**Background:** The hub carries a robot's gripper under the wrist's reducer. Depths are below the reducer's output face.

- Output: 75 mm across, pilot 50 × 10.5 mm, 16 M3 threads on 62 mm. A cable tube's collar, 2 mm thick, lies on the pilot; its neck is 20.9 mm across.
- Tool plate, below: 112 mm square, recess 40 mm across and 3.5 mm deep, four M5 screws on 88 mm, a 5 mm dowel 44 mm out.
- Forearm: from 62 mm out it reaches 18 mm deep, and the tool plate turns under it. Over the hub it has a 95 mm bore, starting 1 mm above the face. Air is drawn in there. Its stop block hangs 1 mm above the face and pushes the slider's nose; a groove across the block, 44.5 to 48 mm out, ends 4.5 mm above the face.
- Stop slider: a greased arc at radius 40.25 mm, 24° between end centres, 10.3 × 2.8 mm, sliding 15° each way. Its 7 mm nose, 41.8 mm out, stands 6 mm above the face.
- Switch target: steel key 14 × 5 × 5 mm, 50 mm out, opposite, flush with the face.
- Loads: 168 N sideways, 398 mm below the hub; 82 N m at the stop.
- 40 a year.

At 19 mm high, the hub lets the tool plate pass 1 mm under the forearm. It is turned from 6061-T6, since reducer, tube and tool plate share its axis, and then drilled and milled.

A swing bends it with 168 × 0.398 = 67 N m. That pulls the worst of four M5 screws with 4 × 67 / (4 × 0.088) = 760 N, and, 19 mm higher, the worst of 16 M3 screws with 280 N. The M3 heads are sunk 4 mm, because the tool plate covers them.

The slider's slot is 10.5 mm wide and 3 mm deep, with 54° between its end centres: 24° of slider and twice 15° of travel. Its inner edge lies under the output's rim, which keeps the slider in.

Grease must not reach the cleanroom, so a thin dam stands round the slot, 4 mm high. It is 94 mm across and runs in the forearm's bore with a gap of 0.5 mm, where the air flows inward.

CAD program (CadQuery, mm):

```python
"""Wrist hub. z = 0 is its face on the tool plate, z = 19 the reducer's output face."""

from math import cos, radians, sin
import cadquery as cq

METRIC = {3: {"clear": 3.4, "sink": 6}, 5: {"pitch": 0.8}}
SLIP = 0.04  # off the diameter of a pilot
TIGHT = 0.02  # off the diameter of a press seat
EDGE = 0.6
LEAD_IN = 0.5
DOWEL_D = 5
DOWEL_LEN = 16
DOWEL_SEAT = DOWEL_LEN / 2 + 1
WRIST_GEAR = {"pilot_d": 50, "pilot": 10.5, "hollow": 21, "out_circle": 62, "screw": 3}
OUTPUT_SCREWS = 16
COLLAR_T = 2
SPIGOT = 3
WRIST_R = 54
HUB_H = 19
HUB_CIRCLE, HUB_PILOT = 88, 40  # with a dowel on the screws' circle
FLAG_KEY = (14, 5, 5)  # the wrist's target: a parallel key, pressed to the floor of its pocket
WRIST_FLAG = (50, 270)  # radius, bearing
SLIDER_R, SLIDER_W, SLIDER_T, SLIDER_ARC, SLIDER_TRAVEL, SLIDER_BEARING = 40.25, 10.5, 3, 24, 15, 90
DAM_DS = (91.6, 94)
DAM_H = 4
SINK = {"hub": 4}


def level(z):
    return cq.Workplane("XY", origin=(0, 0, z))


def polar(r, bearing):
    return r * cos(radians(bearing)), r * sin(radians(bearing))


def circle_of(d, count):
    return level(0).polarArray(d / 2, 180 / count, 360, count)


def slider_arc(z, angle, width):
    """A round-ended slot along the slider's arc."""
    start, end = SLIDER_BEARING - angle / 2, SLIDER_BEARING + angle / 2
    inner, outer = SLIDER_R - width / 2, SLIDER_R + width / 2

    def tip(bearing, way):
        x, y = polar(SLIDER_R, bearing)
        dx, dy = polar(width / 2, bearing + way * 90)
        return x + dx, y + dy

    return (
        level(z)
        .moveTo(*polar(outer, start))
        .threePointArc(polar(outer, SLIDER_BEARING), polar(outer, end))
        .threePointArc(tip(end, 1), polar(inner, end))
        .threePointArc(polar(inner, SLIDER_BEARING), polar(inner, start))
        .threePointArc(tip(start, -1), polar(outer, start))
        .close()
    )


gear = WRIST_GEAR
screw = METRIC[gear["screw"]]

hub = level(0).circle(WRIST_R).extrude(HUB_H).edges("%CIRCLE").chamfer(EDGE / 2)
spigot = (
    level(-SPIGOT).circle((HUB_PILOT - SLIP) / 2).extrude(SPIGOT)
    .faces("<Z").edges().chamfer(EDGE)
)
dam = level(HUB_H).circle(DAM_DS[1] / 2).circle(DAM_DS[0] / 2).extrude(DAM_H)
hub = hub.union(spigot).union(dam)

# A bore that centres the gear, with a lead-in at its mouth.
pilot_r = gear["pilot_d"] / 2
floor = HUB_H - gear["pilot"] - COLLAR_T
seat = (
    cq.Workplane("XZ")
    .polyline([(0, floor), (pilot_r, floor), (pilot_r, HUB_H - LEAD_IN),
               (pilot_r + LEAD_IN, HUB_H), (0, HUB_H)])
    .close()
    .revolve(360, (0, 0, 0), (0, 1, 0))
)
hub = hub.cut(seat)
hub = hub.cut(level(-SPIGOT).circle(gear["hollow"] / 2).extrude(SPIGOT + HUB_H))

# Output screws, sunk from below
hub = hub.cut(circle_of(gear["out_circle"], OUTPUT_SCREWS).circle(screw["clear"] / 2).extrude(HUB_H))
hub = hub.cut(circle_of(gear["out_circle"], OUTPUT_SCREWS).circle(screw["sink"] / 2).extrude(SINK["hub"]))

# Tapped holes from below, with their tap drill
pitch = METRIC[5]["pitch"]
hub = hub.cut(circle_of(HUB_CIRCLE, 4).circle(5 / 2).extrude(12))
hub = hub.cut(circle_of(HUB_CIRCLE, 4).circle((5 - pitch) / 2).extrude(12 + 3 * pitch))

flag_pocket = (
    level(HUB_H - FLAG_KEY[2])
    .center(*polar(*WRIST_FLAG))
    .slot2D(FLAG_KEY[0] - TIGHT, FLAG_KEY[1] - TIGHT, WRIST_FLAG[1] + 90)
    .extrude(FLAG_KEY[2])
)
hub = hub.cut(flag_pocket)
hub = hub.cut(slider_arc(HUB_H - SLIDER_T, SLIDER_ARC + 2 * SLIDER_TRAVEL, SLIDER_W).extrude(SLIDER_T))
hub = hub.cut(level(0).center(HUB_CIRCLE / 2, 0).circle((DOWEL_D - TIGHT) / 2).extrude(DOWEL_SEAT))

result = hub
```
